A satellite receiver with a compass rides on a mast above a drone, in a shallow dish. This part covers it.

Requirements, from the dish's rim (z = 0) and the mast's axis:

1. The dish is 66 mm across, with a flat rim from radius 31 to 33.
2. The receiver's board is 54 mm across, its top at z = 0. It must be held down at (0, ±22), where it has 2.5 mm holes.
3. On the board, an antenna 25 mm square rises to z = 4.
4. Tapping screws of 2.2 mm come up through dish and board at (0, ±22), and end at z = 6.
5. A 2.5 mm lead leaves toward -x, its middle at z = 1.8.
6. Radio signals pass from above; the compass tolerates no magnetic metal.
7. Rain, sun; 120 a year.

The cover must be transparent to radio, non-magnetic and quick to make in small numbers, so it is printed in PA12 powder, in white.

It is a 66 mm cap, 8 mm high, flush with the dish. The side wall is 1.8 mm and the roof 1.6 mm thick, which leaves 2.4 mm over the antenna. The top edge has a 4 mm radius, and the inside slopes with it so that the wall doesn't thin there; it is up to 2.4 mm thick.

Two 5.5 mm bosses reach down to z = 0, so the screws that hold the cap also clamp the board. Their 1.7 mm pilot holes end at z = 6.8. That is 0.8 mm past the screw tips and still 1.2 mm short of the outside, so no water gets in from above. A notch 3.6 mm wide and high lets the lead out.

Fitted dry, the cap wouldn't keep rain out: the notch leaves 0.55 mm open round the lead, the wall only rests on the flat rim, and the dish has no drain, so water would gather round the board. So when the cap is screwed on, neutral-cure silicone of the alkoxy kind fills the notch round the lead and lies in a thin bead on the rim. It gives off neither acetic acid nor oxime, which can corrode the board's copper. It needs a day to cure, and whoever changes a receiver must cut the cap free and seal it afresh.

CAD program (build123d, mm):

```python
"""Antenna cap."""

from build123d import *

SMALL_PILOT = 1.7
PUCK_D, DISH_H, PUCK_H, PUCK_SCREWS = 66, 4, 12, [(0, -22), (0, 22)]
ADD, CUT = Mode.ADD, Mode.SUBTRACT
MIDDLE = [(0, 0)]
ON_FOOT = (Align.CENTER, Align.CENTER, Align.MIN)


def boss(d, z0, z1, at=MIDDLE, mode=ADD):
    with Locations(*[(x, y, min(z0, z1)) for x, y in at]):
        Cylinder(d / 2, abs(z1 - z0), align=ON_FOOT, mode=mode)


def hole(d, z0, z1, at=MIDDLE):
    boss(d, z0, z1, at, CUT)


def pad(x, y, z, corner=0, mode=ADD):
    """A block between two values on each axis, its upright edges rounded."""
    with BuildSketch(Plane.XY.offset(min(z))) as plan:
        with Locations((sum(x) / 2, sum(y) / 2)):
            if corner:
                RectangleRounded(abs(x[1] - x[0]), abs(y[1] - y[0]), corner)
            else:
                Rectangle(abs(x[1] - x[0]), abs(y[1] - y[0]))
    extrude(plan.sketch, abs(z[1] - z[0]), mode=mode)


def pocket(x, y, z, corner=0):
    pad(x, y, z, corner, CUT)


def across(width, middle=0):
    return middle - width / 2, middle + width / 2


def spun(profile, mode=ADD):
    """A half section of (radius, z), revolved."""
    with BuildSketch(Plane.XZ) as section:
        Polygon(*profile, align=None)
    revolve(section.sketch, Axis.Z, mode=mode)


r, top = PUCK_D / 2, PUCK_H - DISH_H
with BuildPart() as p:
    boss(PUCK_D, 0, top)
    fillet(p.edges().group_by(Axis.Z)[-1], 4)
    spun([(0, 0), (r - 1.8, 0), (r - 1.8, top - 4), (r - 4, top - 1.6), (0, top - 1.6)], CUT)
    boss(5.5, 0, top - 1, PUCK_SCREWS)
    hole(SMALL_PILOT, 0, top - 1.2, PUCK_SCREWS)
    # Notch for the lead; silicone seals it and the joint with the dish
    pocket((-r, 3 - r), across(3.6), (0, 3.6))

result = p.part
```
